Design the outer forearm of a welding robot, with the fork that carries its wrist. Distances run along its axis from the rear joint face.

- Rear joint: 87 mm bore, 114 mm flange, eight M5 on 100 mm, one 5 mm pin on the same circle. Wires enter here.
- Wrist axis, crosswise, at 386. The wrist's barrel is 80 mm across and 72 wide, and swings ±140°.
- Left of the wrist: a reducer with 60 mm pilot, its 72 mm flange seated 43 mm from the middle, twelve M3 on 66 mm.
- Right: a 72 × 9 bearing, whose outer ring slides in its seat and stands 0.3 mm off a shoulder at 39 mm.
- Two motors, 40 mm square and 94 long, lie crosswise at 227 (facing left) and 125 (facing right). Their plates sit 47 mm out, on M4 at ±16 along and ±28 up.
- A 9 mm belt runs from each motor to the wrist axis, on pulleys 52 to 64 mm out.
- Covers close both flanks, each on seven M4: at 58 and ±32 up, at 166 and 315 and ±37 up, and at 426.5 on the axis.
- A cable bracket is held from the left by two M4, at 74 and 86, 28 below the axis and 47 mm out.
- A 6 mm gauge key finds the wrist's zero by a notch on top of the right cheek.

The elbow's drive bends the rear with at most 480 N m. 1,500 a year.

Motors, belts and wires must lie inside a slim body, which calls for a hollow one. A cored A356-T6 sand casting gives neck, motor bay and fork in one piece, and light weight helps every joint behind it.

The motors are almost as long as the body is wide. The bay therefore opens through both flanks by 44 mm high windows, and each motor slides in from its own side. Round the windows, trays 8 mm deep take the plates and the inner part of the belts. Their rims are faced at 55 mm for covers.

The fork's cheeks have bosses faced 37 mm from the middle, 1 mm clear of the barrel. The gap starts 102 mm behind the wrist axis.

At its thinnest the neck is about 80 mm outside and 62 inside. 480 N m gives 15 MPa there, so the wires' bore costs no strength that matters. A spigot centres the rear flange.

The model, in build123d:

```python
"""Forearm. x runs forward along its axis, with the rear joint face at x = 264; y points left and z up."""

import functools
import math
from typing import NamedTuple
from build123d import *

X, Y, Z = Vector(1, 0, 0), Vector(0, 1, 0), Vector(0, 0, 1)
PLAN = Plane.XY
SIDE = Plane.XZ
PITCH = {3: 0.5, 4: 0.7, 5: 0.8, 6: 1.0, 8: 1.25, 10: 1.5, 12: 1.75, 14: 2.0, 16: 2.0, 18: 1.0, 28: 1.5}  # M18 and M28 are fine
CLEARANCE = {3: 3.4, 4: 4.5, 5: 5.5, 6: 6.6, 8: 9, 10: 11, 12: 13.5, 14: 15.5, 16: 18}
HEAD = {3: (5.5, 2.5), 4: (7, 3), 5: (8.5, 4), 6: (10, 5), 8: (13, 6), 10: (16, 8), 12: (18, 10), 14: (21, 12), 16: (24, 14)}  # ISO 4762: head, key


class Holes(NamedTuple):
    """Holes that start at their points; way leads out of the metal. Kinds: through, blind, ream, tap, tap through."""
    points: list
    way: Vector
    d: float
    depth: float
    kind: str = "through"


class Seats(NamedTuple):
    """Round flat-bottomed cuts that stand on their points. cored: the width that is open already; fit: H7, with a lead-in; seal: an O-ring enters, over a longer one."""
    points: list
    way: Vector
    d: float
    height: float
    cored: float = 0
    fit: bool = False
    seal: bool = False


class Facing(NamedTuple):
    """A flat cut over the rectangle between two corners; island: the diameter of a spigot left in its middle; corner: its radius, where walls stand round it."""
    points: list
    way: Vector
    height: float
    island: float = 0
    corner: float = 0


class BackFacing(NamedTuple):
    """A ring from d out to rim, cut behind a flange by a disc cutter whose arbor comes along way."""
    points: list
    way: Vector
    d: float
    rim: float
    width: float


class BackSeat(NamedTuple):
    """A round face of diameter d, cut behind a wall by a disc cutter that comes through its bore along way."""
    points: list
    way: Vector
    d: float
    width: float


class Slit(NamedTuple):
    """A saw cut square to way, from the line between its points outward."""
    points: list
    way: Vector
    out: Vector
    depth: float


class Screws(NamedTuple):
    """Cap screws whose heads bear at the points and look along way; grip: what they clamp before the thread begins."""
    points: list
    way: Vector
    d: int
    length: int
    grip: float

    def below(self, depth):
        return [Vector(p) - self.way * depth for p in self.points]

    def clear(self, more=0):
        return Holes(self.points, self.way, CLEARANCE[self.d], self.grip + more)

    def tapped(self, through=0):
        return Holes(self.below(self.grip), self.way, self.d, through or self.length - self.grip + 2 * PITCH[self.d], "tap through" if through else "tap")

    def sunk(self, height, d=0):
        return Seats(self.points, self.way, d or HEAD[self.d][0] + 1, height)

    def seen_from(self, place):
        frame = Plane(place)
        return self._replace(points=[frame.to_local_coords(Vector(p)) for p in self.points], way=frame.to_local_coords(frame.origin + self.way))


def polar(r, degrees):
    return r * math.cos(math.radians(degrees)), r * math.sin(math.radians(degrees))


def at(point, way=Z, across=None):
    """The place whose z looks along way."""
    return Plane(Vector(point), across or (Y if abs(way.X) > 0.01 else X), way).location


def ring(centre, way, d, count, first=0, without=()):
    """Points on a bolt circle."""
    return [(at(centre, way) * Pos(*polar(d / 2, first + 360 * k / count))).position for k in range(count) if k not in without]


def zero_notch(point, way, out, length=8, reach=9):
    """A notch in a link's rim. At the joint's zero it lies in line with that of the next link, and one gauge key enters both."""
    side = way.cross(out) * NOTCH_W
    corner = Vector(point) - way * length - side / 2
    return Facing([corner, corner + side + out * reach], way, length, corner=2)


def on_side(y, points):
    return [(x, y, z) for x, z in points]


FOREARM_LENGTH = 650
FLOOR = Location()
DRAFT, STOCK, LEAD_IN = 1.2, 3, 0.5  # castings: degrees, machining stock, chamfer of a fit
COVER = 2
RING_PLAY = 0.015
SEAL_LEAD, SEAL_ANGLE = 1, 30  # lead-in for an O-ring
NOTCH_W, SLIT_W = 6, 1.5
BRACKET_HOLE = 11
PLATE = 4  # sheet that is tapped M4
ROOT_END = 264
ROOT_R = 57
ROOT_BORE = 87
NECK_FLANGE, NECK_R, FORK_R = 10, 41, 46
FOREARM_OUTLINE = [(330, -24, 19), (420, 154, 200), (FOREARM_LENGTH, 0, FORK_R), (420, -154, 200), (330, 24, 19)]  # arcs
FOREARM_HALF, TRAY_Y, FORK_HALF, FORK_START, RIM = 55, 47, 37, 548, 6
BAY_X, BAY_HALF, WINDOW_HALF = (322, 536), (39, 39), 22
SHELL_LUG = 5
J5_MOTOR_X, J6_MOTOR_X = 491, 389
MOTOR_SEATS = [(J5_MOTOR_X, 1), (J6_MOTOR_X, -1)]
J5_FLANGE_D = 72
J5_FLANGE = (43, 49)
J5_PILOT_D = 60
FORK_BEARING = (55, 72, 9)
FORK_BEARING_Y = -39
FOREARM_BRACKET = at((344, TRAY_Y + COVER, -17), -Y, -Z)
J5_MOTOR_AT = at((J5_MOTOR_X, TRAY_Y, 0), Y, -X)
J6_MOTOR_AT = at((J6_MOTOR_X, -TRAY_Y, 0), -Y, X)
NECK_SCREWS = Screws(ring((ROOT_END + NECK_FLANGE, 0, 0), X, 100, 8), X, 5, 20, NECK_FLANGE)  # six have 32 mm over their heads, for a torque wrench with a bit head
NECK_PIN = Holes([(ROOT_END, *polar(50, 67.5))], X, 5, 8, "ream")
J5_CASE_SCREWS = Screws(ring((FOREARM_LENGTH, J5_FLANGE[1], 0), Y, 66, 12, 15), Y, 3, 12, J5_FLANGE[1] - J5_FLANGE[0])
SHELL_HOLES = [(x, s * z) for x, z in ((322, 32), (430, 37), (579, 37)) for s in (-1, 1)] + [(FOREARM_LENGTH + 40.5, 0)]
SHELL_SCREWS = [Screws(on_side(s * (FOREARM_HALF + SHELL_LUG), SHELL_HOLES), Y * s, 4, 12, SHELL_LUG) for s in (1, -1)]
MOTOR_PLATE_SLOTS = [(x, y) for x in (-16, 16) for y in (-28, 28)]
MOTOR_PLATE_SCREWS = [Screws([(p * Pos(x, y, PLATE)).position for x, y in MOTOR_PLATE_SLOTS], Plane(p).z_dir, 4, 10, PLATE) for p in (J5_MOTOR_AT, J6_MOTOR_AT)]


def bracket_screws(place, way):
    """way: 1 if the cable bracket stands on its foot, -1 if it hangs by it."""
    return Screws([(place * Pos(BRACKET_HOLE, y, COVER * (way > 0))).position for y in (-6, 6)], Plane(place).z_dir * way, 4, 10, COVER)


FOREARM_BRACKET_SCREWS = bracket_screws(FOREARM_BRACKET, -1)
BARREL_R = 40


def outline(corners):
    """A polygon (u, v, radius), counter-clockwise, with rounded corners."""
    with BuildSketch() as sketch:
        Polygon(*[c[:2] for c in corners], align=None)
        for c in corners:
            if len(c) > 2 and c[2]:
                fillet(sketch.vertices().sort_by_distance((*c[:2], 0))[0], c[2])
    return sketch.sketch


def oblong(u0, u1, v0, v1, r=0):
    return outline([(u0, v0, r), (u1, v0, r), (u1, v1, r), (u0, v1, r)])


def disc(d, *centres):
    with BuildSketch() as sketch:
        with Locations(*(centres or [(0, 0)])):
            Circle(d / 2)
    return sketch.sketch


def wrap(arcs, grow=0):
    """Arcs (u, v, radius), counter-clockwise, joined by their tangents."""
    arcs = [(Vector(u, v), r + grow) for u, v, r in arcs]
    normals = [math.degrees(math.atan2((b - a).Y, (b - a).X) - math.acos((r - s) / (b - a).length)) for (a, r), (b, s) in zip(arcs, arcs[1:] + arcs[:1])]
    with BuildSketch() as sketch:
        with BuildLine():
            for k, (centre, r) in enumerate(arcs):
                sweep = (normals[k] - normals[k - 1]) % 360 - 360 * (r < 0)
                arc = ThreePointArc(*[centre + Vector(polar(r, normals[k - 1] + sweep * f)) for f in (0, 0.5, 1)])
                following, s = arcs[(k + 1) % len(arcs)]
                Line(arc @ 1, following + Vector(polar(s, normals[k])))
        make_face()
    return sketch.sketch


def pad(sketch, plane, start, end, edge=0, draft=DRAFT):
    """The sketch drawn from one coordinate to another, square to its plane, with draft and a rounded far edge."""
    sign = -1 if plane is SIDE else 1
    faces = [f if f.normal_at().Z > 0 else -f for f in sketch.faces()]
    with BuildPart() as part:
        extrude(faces, abs(end - start), taper=draft)
        if edge:
            fillet(part.edges().group_by(Axis.Z, tol_digits=3)[-1], edge)
    solid = part.part if sign * (end - start) > 0 else part.part.mirror(Plane.XY)
    return plane.offset(sign * start).location * solid


def prism(sketch, plane, start, end, edge=0):
    return pad(sketch, plane, start, end, edge, 0)


def block(xs, ys, zs, edge=0):
    with BuildPart() as part:
        with Locations(tuple(sum(s) / 2 for s in (xs, ys, zs))):
            Box(*(abs(s[1] - s[0]) for s in (xs, ys, zs)))
        if edge:
            fillet(part.edges(), edge)
    return part.part


def spun(profile, place=FLOOR):
    """A profile (radius, z, corner) turned about the z of a place."""
    with BuildPart() as part:
        revolve((Plane.XZ.location * outline(profile)).faces(), Axis.Z)
    return place * part.part


def lying(flank, way=X, side=1):
    """One half of a round body that lies in the parting at y = 0, with draft on its end faces."""
    start, end, r = flank[0][1], flank[-1][1], max(p[0] for p in flank) + 5
    ends = oblong(start + 0.1, end - 0.1, -r, r) if way == X else oblong(-r, r, start + 0.1, end - 0.1)
    return spun([(0, start), *flank, (0, end)], at((0, 0, 0), way, way.cross(Y))) & pad(ends, SIDE, 0, side * r)


def steps(bore, start, *lands):
    """The profile of a stepped sleeve: each land is (diameter, the z at which it ends)."""
    profile = [(bore / 2, start)]
    for d, end in lands:
        profile += [(d / 2, profile[-1][1]), (d / 2, end)]
    return profile + [(bore / 2, profile[-1][1])]


def blend(part, addition, radius):
    """Joins a boss to a casting, with a fillet all along the seam."""
    before = part.part
    add(addition)
    fillet(new_edges(before, addition, combined=part.part), radius)


def cutters(feature):
    """What the tools of a feature take away."""
    if isinstance(feature, Facing):
        a, b = (Vector(p) for p in feature.points)
        slab = block(*zip(a, b + feature.way * feature.height))
        if feature.corner:
            floor = at((a + b) / 2, feature.way)
            w, h, _ = (round(2 * abs(v), 6) for v in Plane(floor).to_local_coords(b))
            with BuildSketch() as pocket:
                if min(w, h) > 2 * feature.corner:
                    RectangleRounded(w, h, feature.corner)
                else:
                    SlotOverall(max(w, h), min(w, h), rotation=90 * (h > w))
            slab = floor * prism(pocket.sketch, PLAN, 0, feature.height)
        r, h = feature.island / 2, feature.height
        return [slab - spun([(0, 0), (r, 0), (r, h - LEAD_IN), (r - LEAD_IN, h), (0, h)], at((a + b) / 2, feature.way)) if r else slab]
    if isinstance(feature, Slit):
        a, b = (Vector(p) for p in feature.points)
        return [block(*zip(a - feature.way * SLIT_W / 2, b + feature.way * SLIT_W / 2 + feature.out * feature.depth))]
    r = feature.d / 2
    if isinstance(feature, BackSeat):
        profile = steps(0, -feature.width, (feature.d, 0))
    elif isinstance(feature, BackFacing):
        profile = steps(feature.d, -feature.width, (feature.rim + 2, 0))
    elif isinstance(feature, Seats):
        h = feature.height
        wide, deep = (SEAL_LEAD, SEAL_LEAD / math.tan(math.radians(SEAL_ANGLE))) if feature.seal else (LEAD_IN, LEAD_IN)
        profile = [(0, 0), (r, 0), *([(r, h - deep), (r + wide, h)] if feature.fit else [(r, h)]), (0, h)]
    elif feature.kind == "ream":
        core, reamed, drilled = r - 0.1, feature.depth + 0.7, feature.depth + 1.5
        profile = [(0, 0), (0, -drilled - 0.36 * core), (core, -drilled), (core, -reamed), (r, -reamed), (r, 0)]
    elif feature.kind == "tap":
        core, drilled = r - PITCH[feature.d] / 2, feature.depth + 2 * PITCH[feature.d]
        profile = [(0, 0), (0, -drilled - 0.36 * core), (core, -drilled), (core, -feature.depth), (r, -feature.depth), (r, 0)]
    else:
        profile = [(0, 0), (0, -feature.depth - 0.36 * r), (r, -feature.depth), (r, 0)]
    tool = spun(profile)
    return [at(p, feature.way) * tool for p in feature.points]


def cut(*features):
    """Machines the features into the piece that is being built."""
    if features:
        add([tool for feature in features for tool in cutters(feature)], mode=Mode.SUBTRACT, clean=False)


def remove(*solids):
    for solid in solids:
        add(solid, mode=Mode.SUBTRACT)


ALONG_J4 = at((0, 0, 0), X, Z)


@functools.cache
def forearm_body():
    with BuildPart() as body:
        add(pad(wrap(FOREARM_OUTLINE, 1), SIDE, 0, FOREARM_HALF + 2, 2))
        blend(body, lying([(NECK_R, ROOT_END), (NECK_R, 296, 20), (NECK_R - 3, 324)]), 12)
        blend(body, lying([(ROOT_R, ROOT_END - 7.5), (ROOT_R, ROOT_END + NECK_FLANGE - 1), (ROOT_R - STOCK - 1, ROOT_END + NECK_FLANGE + STOCK)]), 3)
        mirror(about=SIDE)
        for s in (-1, 1):  # belt trays
            with BuildPart(mode=Mode.SUBTRACT):
                add(pad(wrap(FOREARM_OUTLINE, -RIM), SIDE, s * (FOREARM_HALF + 3), s * TRAY_Y, 2, 2))
                remove(pad(disc(13, *SHELL_HOLES), SIDE, s * (TRAY_Y - 1), s * (FOREARM_HALF + 4), 0, 2))
        for x, s in MOTOR_SEATS:
            add(pad(oblong(x - 24, x + 24, -34, 34, 6), SIDE, s * (TRAY_Y - 1), s * (TRAY_Y + 1.5), 0, 5))
    return body.part


@functools.cache
def forearm_cores():
    with BuildPart() as bay:
        add(block(BAY_X, (-BAY_HALF[0], BAY_HALF[0]), (-BAY_HALF[1] + 1, BAY_HALF[1] - 1), 8))
        add(prism(oblong(BAY_X[0] + 6, BAY_X[1] - 10, -WINDOW_HALF, WINDOW_HALF, 5), SIDE, -TRAY_Y, TRAY_Y))
        for s in (-1, 1):
            add(pad(oblong(BAY_X[0] + 6, BAY_X[1] - 10, -WINDOW_HALF, WINDOW_HALF, 5), SIDE, s * TRAY_Y, s * (TRAY_Y + 30), 0, 3))
        add(spun([(0, ROOT_END - 36), (NECK_R - 9, ROOT_END - 35), (NECK_R - 9, 296), (NECK_R - 12, 332), (0, 332)], ALONG_J4))
    half = FORK_HALF + 2
    with BuildPart() as gap:  # the cheeks stand back, but for a boss that is faced
        add(prism(outline([(FORK_START, -half, 14), (725, -half), (727, 0), (725, half), (FORK_START, half, 14)]), PLAN, -70, 70))
        remove(*[pad(disc(2 * BARREL_R + 8, *J5_AXIS), SIDE, s * half, s * (FORK_HALF - 2), 0, 15) for s in (-1, 1)])
    return [bay.part, gap.part]


J5_AXIS = [(FOREARM_LENGTH, 0)]
FOREARM_CUTS = [
    Seats([(ROOT_END - 4, 0, 0)], -X, 2 * ROOT_R + 4, 4, cored=60), Facing([(ROOT_END, -60, -60), (ROOT_END, 60, 60)], -X, 4, island=ROOT_BORE - 0.04),
    BackFacing([(ROOT_END + NECK_FLANGE, 0, 0)], -X, 2 * NECK_R + 8, 2 * ROOT_R, 4), Holes(NECK_SCREWS.below(NECK_FLANGE), -X, CLEARANCE[5], NECK_FLANGE),
    *[Facing([(310, s * FOREARM_HALF, -48), (700, s * FOREARM_HALF, 48)], Y * s, 2) for s in (-1, 1)],
    Seats(on_side(J5_FLANGE[0], J5_AXIS), Y, J5_FLANGE_D + 1, FOREARM_HALF - J5_FLANGE[0]), Seats(on_side(FORK_HALF - 3, J5_AXIS), Y, J5_PILOT_D + 0.03, J5_FLANGE[0] - FORK_HALF + 3, fit=True),
    J5_CASE_SCREWS.tapped(through=6), FOREARM_BRACKET_SCREWS.tapped(through=9),
    Seats(on_side(-TRAY_Y, J5_AXIS), -Y, FORK_BEARING[1] + 2.2, FOREARM_HALF - TRAY_Y), Seats(on_side(FORK_BEARING_Y, J5_AXIS), -Y, FORK_BEARING[1] + RING_PLAY, TRAY_Y + FORK_BEARING_Y, fit=True),
    Seats(on_side(3 - FORK_HALF, J5_AXIS), -Y, FORK_BEARING[1] - 4, 5), *[BackSeat(on_side(s * FORK_HALF, J5_AXIS), Y * s, 2 * BARREL_R + 10, 4) for s in (-1, 1)],
    NECK_PIN._replace(way=-X, d=NECK_PIN.d + 0.02, depth=NECK_FLANGE), zero_notch((FOREARM_LENGTH, -FORK_HALF - 7, FORK_R + 2), Z, Y, 7, 11),
    *[Facing([(x - 28, s * TRAY_Y, -35), (x + 28, s * TRAY_Y, 35)], Y * s, 1.5, corner=5) for x, s in MOTOR_SEATS],
    *[s.tapped() for s in SHELL_SCREWS], *[s.tapped(through=9) for s in MOTOR_PLATE_SCREWS],
]

with BuildPart() as forearm:
    add(forearm_body())
    remove(*forearm_cores())
    cut(*FOREARM_CUTS)

result = forearm.part
```
